- In a breaker, this lever carries the moving contact and a latched pawl, which the handle works. It turns 21° on a fixed 2 mm pin to open.
- Places are (out, up) in mm from that pin, at ON. Planes count from the contact's middle.
- Contact: 1.5 mm thick, on a 2 mm brass stud at (-9, 1). After 10° of wipe, stop its tail 2 mm from the pin's axis.
- Pawl: planes 2.4 to 3.9, on a like stud at (7.6, 8.5). Stop its back at (9.9, 1.9).
- Latch: on the same pin, planes 2.3 to 4.3. Stop its underside at (4.4, -3.4). Its spring, 2.1 mm inside, needs a seat at (2, 9.5), plane 3.3.
- The case's bearing face is at plane -4.2. Its rib stops the opening lever 7 to 9 mm behind the pin.
- The contact's stud pushes up with 23 N.
- Arcs burn nearby.
- Eight per board: 400,000 yearly.

Three pivots, three stops and a spring seat must keep their places on one small insulating lever. Moulding in glass-filled, flame-retardant PBT gives them all at once.

- A plate 3.2 mm thick lies beside the contact, 0.15 mm from it and 0.1 mm from the case's bearing.
- The hub lengthens the bore to 6.3 mm on the 2 mm pin. That keeps the lever square, although contact and pawl pull in different planes. The hub's 4 mm outside also stops the contact's tail.
- A post stops the pawl. If the contacts weld, the handle then pulls on them through it and cannot fall to OFF. A thinner peg stops the latch.
- The brass studs are set in hot, as cold pressing could crack glass-filled bosses.
- A pip centres the latch's spring. The plate is open beneath it, so the mould reaches its underside without a slide.
- Beside the hub the arm is 5.2 mm high: 23 x 7 / (3.2 x 5.2² / 6) = 11 MPa.

CAD program (OpenSCAD, mm):

```openscad
// Rocker.

$fn = 96;
eps = 0.01;

DRAFT = 0.5;
LEAD_IN = 10;
SEAT = 0.05;  // play beside a part that lies in a moulded seat
SLIDE = 0.15;  // play beside a part that slides
PIN_PRESS = 0.02;  // interference of a pin in a glass-filled moulding, which more would crack
WALL = 1.5;
PIN_D = 2;
PIN_PLAY = 0.1;
PIN_BOSS = 4;
PIN_SEAT = PIN_D - PIN_PRESS;
STUD_BOSS = 5;
ROCKER_AT = [44, 7];
CONTACT_AT = [35, 8];
PAWL_AT = [51.6, 15.5];
PAWL_RESET = 7;  // degrees that the falling handle draws the pawl past the latch, up to its stop
PAWL_STOP_D = 3.2;  // on the rocker
PAWL_STOP_ALONG = 2.4;  // its place up the pawl's back
ROCKER_W = [-4.1, -0.9];
LATCH_W = [2.3, 4.3];
PAWL_W = [2.4, 3.9];
LATCH_TRIP = 12;
STRUT_EDGE = -2.4;
ROCKER_EDGE = 3.2;
LATCH_LUG = 2;
LATCH_SPRING_V = 9.5;
PIP_AT = [LATCH_SPRING_V, (LATCH_W[0] + LATCH_W[1]) / 2];  // (y, z), in each end of the latch's spring
PIP_D = 1.8;
PIP_L = 1;
STRUT_END = [7, -0.6];
STOP_PEG_D = 2;
// Corners are [x, y, radius], counterclockwise
ROCKER_PLATE = [
    [-11.3, -1.2, 2], [-2, -2], [3.2, -6.4, 1.4], [6.6, -5.4, 1.4],
    [6.6, -0.7, 1.4], [14.2, -0.7, 2.1], [10.2, 11.5, 2.6],
    [LATCH_LUG, 11.5], [LATCH_LUG, 7], [-2, ROCKER_EDGE, 2], [-11.3, ROCKER_EDGE, 2]
];
LATCH_STOP_U = 5;
STUD_DEPTH = 3.6;

function turned(p, angle) =
    [p.x * cos(angle) - p.y * sin(angle), p.x * sin(angle) + p.y * cos(angle)];

function heading(a, b) = atan2(b.y - a.y, b.x - a.x);

function span(size, middle = 0) = [middle - size / 2, middle + size / 2];

function rect(xs, ys) = [[xs[0], ys[0]], [xs[1], ys[0]], [xs[1], ys[1]], [xs[0], ys[1]]];

function left_of(angle) = [-sin(angle), cos(angle)];

// Points of an outline with its corners rounded and its sides moved inwards.
function outline(corners, inset = 0) = [
    for (i = [0 : len(corners) - 1])
        let (
            n = len(corners),
            c = [corners[i].x, corners[i].y],
            before = corners[(i + n - 1) % n],
            after = corners[(i + 1) % n],
            r = len(corners[i]) > 2 ? corners[i][2] : 0,
            a = heading(before, c),
            b = heading(c, after),
            turn = atan2(sin(b - a), cos(b - a)),
            miter = left_of(a + turn / 2) / cos(turn / 2),
            bend = sign(turn) * r,  // negative in an inner corner
            steps = ceil($fn * abs(turn) / 360)
        )
        if (r == 0)
            c + inset * miter
        else
            for (k = [0 : steps])
                c + bend * miter + (inset - bend) * left_of(a + turn * k / steps)
];

// Extrudes an outline; with draft it narrows from start to end.
module pad(corners, start, end, draft = 0) {
    low = min(start, end);
    high = max(start, end);
    bottom = outline(corners, (low == start ? 0 : start - low) * tan(draft));
    top = outline(corners, (high == start ? 0 : high - start) * tan(draft));
    n = len(bottom);
    polyhedron(
        points = [
            for (p = bottom) [p.x, p.y, low],
            for (p = top) [p.x, p.y, high]
        ],
        faces = [
            [for (i = [0 : n - 1]) i],
            [for (i = [0 : n - 1]) 2 * n - 1 - i],
            for (i = [0 : n - 1]) [i, n + i, n + (i + 1) % n],
            for (i = [0 : n - 1]) [i, n + (i + 1) % n, (i + 1) % n]
        ],
        convexity = 6
    );
}

// A round pad at a point; with draft it narrows from start to end.
module boss(at, d, start, end, draft = 0) {
    translate([at.x, at.y, start])
        cylinder(h = end - start, r1 = d / 2, r2 = d / 2 - (end - start) * tan(draft));
}

module bore(at, d, low, high) {
    translate([at.x, at.y, low - eps])
        cylinder(h = high - low + 2 * eps, d = d);
}

PIP_WAY = rect([LATCH_LUG - 2 * PIP_L, LATCH_LUG + SEAT], span(PIP_D + 2 * SLIDE, LATCH_SPRING_V));  // up the rocker's lug to its pip

PAWL_TOE = ROCKER_AT + STRUT_END - PAWL_AT;
PAWL_HEEL = [0.6, PAWL_TOE.y];
PAWL_BACK = [2.6, -4];

// From the pawl's stud: the post that its back meets once it is reset.
function pawl_stop() = turned(
    turned([PAWL_STOP_ALONG, -PAWL_STOP_D / 2], heading(PAWL_HEEL, PAWL_BACK)) + PAWL_HEEL,
    PAWL_RESET
);

// Carries the contact and the pawl; its hub stops the contact's tail and its peg stops the latch.
// Its post stops the pawl, so that the handle pulls on a welded contact and stays in the middle third of its swing.
module rocker() {
    contact = CONTACT_AT - ROCKER_AT;
    pawl = PAWL_AT - ROCKER_AT;
    peg = turned([LATCH_STOP_U, STRUT_EDGE - STOP_PEG_D / 2], -LATCH_TRIP);
    pip_length = PIP_L + SLIDE;

    difference() {
        union() {
            difference() {
                union() {
                    pad(ROCKER_PLATE, ROCKER_W[1], ROCKER_W[0], DRAFT);
                    boss([0, 0], PIN_BOSS, ROCKER_W[1], LATCH_W[0] - PIN_PLAY);
                    boss(pawl, STUD_BOSS, ROCKER_W[1], PAWL_W[0] - PIN_PLAY, DRAFT);
                    boss(pawl + pawl_stop(), PAWL_STOP_D + SEAT, ROCKER_W[1], PAWL_W[1], DRAFT);
                    boss(peg, STOP_PEG_D + SEAT, ROCKER_W[1], LATCH_W[1], DRAFT);
                    pad(rect([LATCH_LUG, LATCH_LUG + WALL], span(2 * WALL, LATCH_SPRING_V)),
                        ROCKER_W[1], LATCH_W[1] + 2 * SLIDE, DRAFT);
                }
                pad(PIP_WAY, PIP_AT[1], ROCKER_W[0] - eps, -DRAFT);
            }
            translate([LATCH_LUG + SLIDE, PIP_AT[0], PIP_AT[1]])
                rotate([0, -90, 0])
                    cylinder(h = pip_length, r1 = PIP_D / 2, r2 = PIP_D / 2 - pip_length * tan(LEAD_IN));
        }
        bore(pawl, PIN_SEAT, ROCKER_W[0], PAWL_W[0]);
        bore(contact, PIN_SEAT, ROCKER_W[1] - STUD_DEPTH, ROCKER_W[1]);
        bore([0, 0], PIN_D + PIN_PLAY, ROCKER_W[0], LATCH_W[0]);
    }
}

rocker();
```
